This cover closes the wheel chamber of an oil-filled worm gearbox and carries one output bearing. Heights run outward from the wheel's middle.

- Housing: joint face at 32 mm, bore 112 mm. Six 5.5 mm holes lie on a 64 mm radius, 15° either side of the left, lower and right arms; M5 screws come from behind the joint through a 6 mm web.
- Joint seal: O-ring 108 x 2.
- Room on the joint: a cross 134.6 mm long with 70 mm arms, and a 130 mm disc.
- Bearing 68 x 15 mm, from 32.5 to 47.5 mm, then a 0.5 mm shim and 0.05 mm end play.
- Shaft seal 52 x 7 mm, outer face at 56 mm, changed from outside.
- Customer's face at 53 mm: 75 mm spigot, eight M8 threads on a 90 mm circle, offset 22.5°.
- Bearing load up to 10 kN radially; 223 Nm reaction at the customer's face.
- Splashed, up to 90 °C; 20,000 a year.

At 20,000 a year a die casting in A380 pays, and it brings the pockets and the M8 and M5 core holes with it. Both sides are then turned, so that the bearing seat, register and spigot run true.

The register enters the housing with 0.05 mm radial play. Its groove leaves 1.6 mm for the 2 mm O-ring, a 20% squeeze, while the cover seats metal on metal at 32 mm. About 3 mm of metal remains under the groove.

Four arms spread the joint. Three take the M5 screws, in blind threads 11.3 mm deep, so nothing breaks through the customer's face. The M8 threads are 14.5 mm deep, in pads joined by a ring, with pockets cored between them to keep the walls even.

The bearing load gives 10,000 / (68 x 15) = 10 MPa on the seat. The seal's bore opens outward with a 0.5 mm lead-in, so a new seal presses in from outside.

The model, in CadQuery:

```python
"""Side cover."""

import cadquery as cq
from math import cos, radians, sin, tan

DRAFT, CORE_DRAFT, STOCK, WALL, CHAMFER = 1.5, 3, 0.5, 4.5, 0.5
BEARING = (40, 68, 15, 49)
SEAL = (40, 52, 7)
SEAT_R = BEARING[1] / 2
SEAL_R = SEAL[1] / 2
RELIEF_R = 30.5
SHIM = 0.5
SPIGOT_PLAY = 0.02
REGISTER_PLAY = 0.05
TAP_DRILL = {5: 4.2, 6: 5, 8: 6.8}
SIDE = 47
CHAMBER_R = 56
JOINT = 32
FACE, PAD_R, PAD_WIDTH, RING_R, SPIGOT_R, SPIGOT_END = 53, 52.5, 50, 45.3, 37.5, 56
FACE_BOLT_R, FACE_THREAD, FACE_DRILL = 45, 14.5, 17
CHAMBER_END = 28
BOSS_END = 31.5
SHOULDER = 32.5
SHAFT_END = 60
END_PLAY = 0.05
SEAT_FLOOR = SHOULDER + BEARING[2] + SHIM
ARM, ARM_WIDTH, CROSS_R, CHEEK_R, CHEEK_FACE, CHEEK_BLEND = 66, 64, 53, 63.5, 43, 5
NOTCH_ROOT, NOTCH_MOUTH, NOTCH_DEPTH, NOTCH_R, FLUTE_R, FLUTE_DEPTH = 10.5, 17.5, 6, 60, 12, 3
COVER_NOSE = 24.5
O_RING_Z = 28.5
GROOVE_WIDTH = 2.65
GROOVE_DEPTH = 1.6
COVER_SCREW_R, COVER_SCREW_ANGLE, COVER_THREAD, COVER_DRILL = 64, 15, 11.3, 12.6


def polar(r, angle):
    return r * cos(radians(angle)), r * sin(radians(angle))


def bolt_circle(r, count, start=0.0):
    return [polar(r, start + 360 * k / count) for k in range(count)]


FACE_HOLES = bolt_circle(FACE_BOLT_R, 8, 22.5)
COVER_HOLES = [polar(COVER_SCREW_R, arm + s * COVER_SCREW_ANGLE) for arm in (180, 270, 360) for s in (-1, 1)]


def lean(depth, angle=DRAFT):
    """How far a drafted wall leans over its depth."""
    return depth * tan(radians(angle))


def level(z):
    return cq.Workplane("XY", origin=(0, 0, z))


def both_sides(corners):
    """The corners, followed by their mirror image about u = 0."""
    return corners + [(-u, v) for u, v in reversed(corners)]


def turned(corners):
    """Revolves corners (r, z) about the Z axis."""
    return cq.Workplane("XZ").polyline(corners).close().revolve(360, (0, 0, 0), (0, 1, 0))


def tapered(sketch, z, amount, angle):
    """Extrudes a sketch with drafted walls: a positive angle narrows it, a negative one widens it."""
    wires = [face.outerWire().moved(cq.Location((0, 0, z))) for face in sketch]
    return cq.Workplane("XY").newObject(wires).toPending().extrude(amount, taper=angle)


def cones(places, r, z, amount, angle):
    """Drafted round pins, of radius r at height z."""
    return level(z).pushPoints(places).circle(r).extrude(amount, taper=angle)


def band(r0, r1, z0, z1):
    """A ring of rectangular section; with r0 = 0, a disc or a bore."""
    return turned([(r0, z0), (r1, z0), (r1, z1), (r0, z1)])


def lead_in(r, z, way, size=CHAMFER):
    """Chamfers the mouth of a bore that opens toward +Z (way 1) or -Z (way -1)."""
    return turned([(0, z), (r + size, z), (r, z - way * size), (0, z - way * size)])


def tapped(z, way, places, thread, thread_depth, drill_depth):
    """Blind tapped holes into a face that looks toward +Z (way 1) or -Z (way -1), ending in the drill's point."""
    r, drill_r = thread / 2, TAP_DRILL[thread] / 2
    section = [(0, 0), (r, 0), (r, thread_depth), (drill_r, thread_depth), (drill_r, drill_depth),
               (0, drill_depth + lean(drill_r, 31))]
    hole = turned([(u, z - way * depth) for u, depth in section]).val()
    return cq.Workplane("XY").pushPoints(places).eachpoint(lambda loc: hole.moved(loc))


def cheek(r, grow=0.0):
    """The outline of the side cover's foot: a disc blended into four arms."""
    length, width = 2 * (ARM + grow), ARM_WIDTH + 2 * grow
    return (
        cq.Sketch()
        .rect(length, width)
        .rect(width, length)
        .circle(r)
        .clean()
        .vertices(">X or <X or >Y or <Y")
        .fillet(1.5 + grow)
        .reset()
        .vertices(cq.selectors.BoxSelector((-60, -60, -1), (60, 60, 1)))
        .fillet(CHEEK_BLEND)
    )


def pads(z, amount, angle):
    """A side face: a ring with four pads."""
    return (
        level(z).rect(2 * PAD_R + 2, PAD_WIDTH).extrude(amount, taper=angle)
        .union(level(z).rect(PAD_WIDTH, 2 * PAD_R + 2).extrude(amount, taper=angle))
        .intersect(cones([(0, 0)], PAD_R, z, amount, angle))
        .union(cones([(0, 0)], RING_R, z, amount, angle))
    )


def bearing_core():
    """Half section of the cored output bearing seat and seal seat."""
    seat, seal, floor, end = SEAT_R - 0.3, SEAL_R - 0.3, SEAT_FLOOR - STOCK, SPIGOT_END + STOCK
    return [(seat, BOSS_END), (seat - 0.6, floor), (RELIEF_R, floor), (RELIEF_R - 1, SEAT_FLOOR + 1),
            (seal, SEAT_FLOOR + 1), (seal - 0.5, end), (0, end)]


def face_cores(body, pockets):
    """Cored leads of the M8 holes, and inside pockets between them: (angle, outer radius, floor)"""
    body = body.cut(cones(FACE_HOLES, 3.2, FACE + STOCK, -FACE_DRILL, CORE_DRAFT))
    for angle, r, floor in pockets:
        corners = both_sides([(10.2, SEAT_R), (10.2, FACE_BOLT_R - 1.5), (19, PAD_R)])
        mouth = (
            cq.Sketch()
            .polygon(corners + corners[:1])
            .circle(r, mode="i")
            .circle(SEAT_R + 3, mode="s")
            .vertices()
            .fillet(1.2)
        )
        pocket = tapered(mouth, CHAMBER_END, floor - CHAMBER_END, 2)
        for k in range(4):
            body = body.cut(pocket.rotate((0, 0, 0), (0, 0, 1), angle + 90 * k))
    return body


def side_cover_casting():
    back, nose = JOINT - STOCK, COVER_NOSE - STOCK

    # Stepped notch in the top arm
    notch = (
        cq.Workplane("XZ", origin=(0, PAD_R, 0))
        .polyline(both_sides([(NOTCH_ROOT, SIDE - NOTCH_DEPTH), (NOTCH_MOUTH, SIDE)]))
        .close()
        .extrude(-20)
        .cut(turned([(0, JOINT), (NOTCH_R + 0.5, JOINT), (NOTCH_R - 0.5, SIDE + 1), (0, SIDE + 1)]))
    )
    flute = (
        cq.Workplane("XZ", origin=(0, PAD_R + 0.5, SIDE + FLUTE_R - FLUTE_DEPTH))
        .circle(FLUTE_R)
        .extrude(-10)
    )
    notch = notch.union(flute)

    # Cores the cheek, deeper beside the M8 holes and round the screws' bosses
    groove = (
        turned([(CHAMBER_R + 0.5, back), (CHEEK_R - 3, back), (CHEEK_R - 3.5, CHEEK_FACE - 4), (CHAMBER_R + 0.8, CHEEK_FACE - 4)])
        .faces(">Z")
        .edges()
        .fillet(1.2)
    )
    blades = (
        level(back)
        .polarArray(CHAMBER_R + 2.4, 22.5, 360, 8)
        .slot2D(8, 3.6, 90)
        .extrude(CHEEK_FACE - back, taper=DRAFT)
    )
    bosses = cones(COVER_HOLES, 4.6, back, CHEEK_FACE - back, -CORE_DRAFT)
    groove = groove.union(blades).cut(bosses)

    casting = cones([(0, 0)], CROSS_R, SIDE, CHEEK_FACE - SIDE, -DRAFT)
    for length, width in ((2 * ARM, ARM_WIDTH), (ARM_WIDTH, 2 * ARM)):
        arms = cq.Sketch().rect(length, width).vertices().fillet(1.5)
        casting = casting.union(tapered(arms, SIDE, CHEEK_FACE - SIDE, -DRAFT))
    foot = cheek(CHEEK_R - 0.3, lean(SIDE - CHEEK_FACE))
    casting = (
        casting
        .union(tapered(foot, CHEEK_FACE, back - CHEEK_FACE, -DRAFT))
        .union(turned([(0, nose), (CHAMBER_R + 0.3, nose), (CHAMBER_R + 0.5, back), (0, back)]))
        .cut(notch)
        .union(pads(FACE + STOCK, CHEEK_FACE - FACE, -DRAFT))
        .union(turned([(0, FACE), (SPIGOT_R + 0.7, FACE), (SPIGOT_R + STOCK, SPIGOT_END + STOCK), (0, SPIGOT_END + STOCK)]))
    )

    # Hollowed from the inside
    casting = casting.cut(
        turned([(0, nose), (CHAMBER_R - WALL, nose), (CHAMBER_R - WALL - 0.4, BOSS_END), *bearing_core()])
    )
    casting = face_cores(casting, [(0, PAD_R - 1.7, SIDE), (45, PAD_R - 1.7, SIDE - 3)])
    casting = casting.cut(groove)
    u, v = ARM - 6, (ARM_WIDTH - 11) / 2
    pins = [(i * x, j * y) for x, y in ((u, v), (v, u)) for i in (-1, 1) for j in (-1, 1)]
    return (
        casting
        .cut(cones(pins, 2.8, back, CHEEK_FACE - back, CORE_DRAFT))
        .cut(cones(COVER_HOLES, 2, back, CHEEK_FACE - back, CORE_DRAFT))
    )


register = CHAMBER_R - REGISTER_PLAY
cover = (
    side_cover_casting()
    .intersect(band(SEAL_R, 2 * ARM, COVER_NOSE, SPIGOT_END))
    .cut(band(SPIGOT_R - SPIGOT_PLAY, ARM, FACE, SHAFT_END))
    .cut(lead_in(SEAL_R, SPIGOT_END, 1))
    .cut(tapped(FACE, 1, FACE_HOLES, 8, FACE_THREAD, FACE_DRILL))
    # Register with its O-ring groove, seat of bearing 6008, and screws from behind
    .cut(turned([(register - 0.5, COVER_NOSE), (register, COVER_NOSE + 1), (register, JOINT), (2 * ARM, JOINT), (2 * ARM, COVER_NOSE)]))
    .cut(band(CHAMBER_R - GROOVE_DEPTH, ARM, O_RING_Z - GROOVE_WIDTH / 2, O_RING_Z + GROOVE_WIDTH / 2))
    .cut(band(0, SEAT_R, 0, SEAT_FLOOR + END_PLAY))
    .cut(lead_in(SEAT_R, BOSS_END, -1))
    .cut(tapped(JOINT, -1, COVER_HOLES, 5, COVER_THREAD, COVER_DRILL))
)

result = cover
```
